The moving floor of a bedding robot is pulled by two chains, driven from one shaft across the tub. Positions are from the tub's middle, plus toward the drive side.

1. Bearings with 25 bores and set screws sit at -433 and +451. The far one's inner ring ends at -452.5.
2. Chain sprockets, bore 25, have hubs 42 long: from -395.7 to -353.7, and from 353.7 to 395.7.
3. The drive sprocket's hub, bore 25, runs from 472.4 to 514.4. A cover closes the space at 526.
4. All hubs take keys 8 wide and 7 high. The two chain sprockets must stay in step.
5. Torque is 255 N m, 300 at the drive's limit, at 0.66 rpm. All of it passes the near chain sprocket's outer end. At the limit each floor chain pulls with 3.0 kN at 390 each side, and the drive chain with 3.9 kN at 476, all roughly toward the tail.
6. Moist bedding and ammonia reach it.
7. 60 a year.

Every bore is 25, so the shaft can stay one diameter from end to end: ground bar, faced to 969 long, chamfered 1 mm and given three keyways. There are no shoulders, because the set screws hold bearings and hubs in place.

Torque decides the material. A keyway 4 deep leaves a core of about 21 mm. There 300 N m makes 165 MPa of shear, equal to 286 MPa in tension. The chains' pull bends the same place with about 90 N m, or 100 MPa, which makes some 300 in all. Stainless 304 yields at about 210, so the bar is stainless 420, sold tempered with a yield of 500.

The keyways are 40 long, nearly the whole hub. 300 N m at a radius of 12.5 is 24 kN, and the key bears on 32 × 3 mm of the hub, so it sees 250 MPa. A 25 long key would see 470. All three lie on one line, which keeps the two floor chains in step. The far end stops at -452, level with its bearing, and the near end at 517, 9 short of the cover.

The model, in build123d:

```python
"""Head shaft."""

from build123d import *

APRON_X = 390
SHAFT_D = 25
SHAFT_FAR_END = -452
SHAFT_CHAMFER = 1
KEYS = {25: (8, 7, 4, 25), 20: (6, 6, 3.5, 20)}  # DIN 6885 by shaft: width, height, depth in the shaft, length
HEAD_KEY_L = 40
CHAIN_08B = (12.7, 8.51, 7.75, 1.6, 11.8, 7.2)
CHAIN_C2060 = (38.1, 11.91, 12.7, 2.4, 17.2, 11.4)
APRON_PLANE = 476
HEAD_HUB_L = 42
X, Y, Z = Vector(1, 0, 0), Vector(0, 1, 0), Vector(0, 0, 1)
HOME = Location()


def spot(place, *point):
    return (place * Pos(*point)).position


def pointing(place, way=Z):
    return spot(place, *way) - place.position


def disk(d, at=(0, 0)):
    return Face(Wire.make_circle(d / 2, Plane(origin=(*at, 0))))


def slot(a, b, w):
    a, b = Vector(*a), Vector(*b)
    out = (b - a).normalized() * w / 2
    up = Z.cross(out)
    return Face(Wire([Edge.make_line(a - up, b - up), Edge.make_three_point_arc(b - up, b + out, b + up),
                      Edge.make_line(b + up, a + up), Edge.make_three_point_arc(a + up, a - out, a - up)]))


def boss(axis, sketch, between, at=HOME, mode=Mode.ADD):
    """Extrudes a sketch along x (drawn in y, z), y (in x, z) or z (in x, y)."""
    start, end = sorted(between)
    plane, way = {"x": (Plane.YZ.offset(start), X), "y": (Plane.XZ.offset(-start), Y), "z": (Plane.XY.offset(start), Z)}[axis]
    extrude(sketch.moved(at * plane.location), amount=end - start, dir=pointing(at, way), mode=mode)


def cut(axis, sketch, between, at=HOME):
    boss(axis, sketch, between, at, Mode.SUBTRACT)


def keyway(d, z, length):
    width, _, depth, _ = KEYS[d]
    cut("x", slot((0, z - (length - width) / 2), (0, z + (length - width) / 2), width), (d / 2 - depth, d))


def key_middle(plane, chain, length):
    """The middle of a sprocket's hub, whose teeth lie in that plane."""
    return plane - chain[5] / 2 + length / 2


APRON_KEY, HEAD_KEY = -key_middle(-APRON_X, CHAIN_C2060, HEAD_HUB_L), key_middle(APRON_PLANE, CHAIN_08B, HEAD_HUB_L)
HEAD_SHAFT = ((SHAFT_FAR_END, round(HEAD_KEY + 24)), (-APRON_KEY, APRON_KEY, HEAD_KEY), HEAD_KEY_L)  # ends, keyways, their length


def shaft(ends, keyways=(), length=0):
    """Ground bar, h7, for the bearings' 25 bore."""
    with BuildPart() as part:
        boss("z", disk(SHAFT_D), ends)
        chamfer(part.edges().filter_by(GeomType.CIRCLE), SHAFT_CHAMFER)
        for z in keyways:
            keyway(SHAFT_D, z, length)
    return part.part


result = shaft(*HEAD_SHAFT)
```
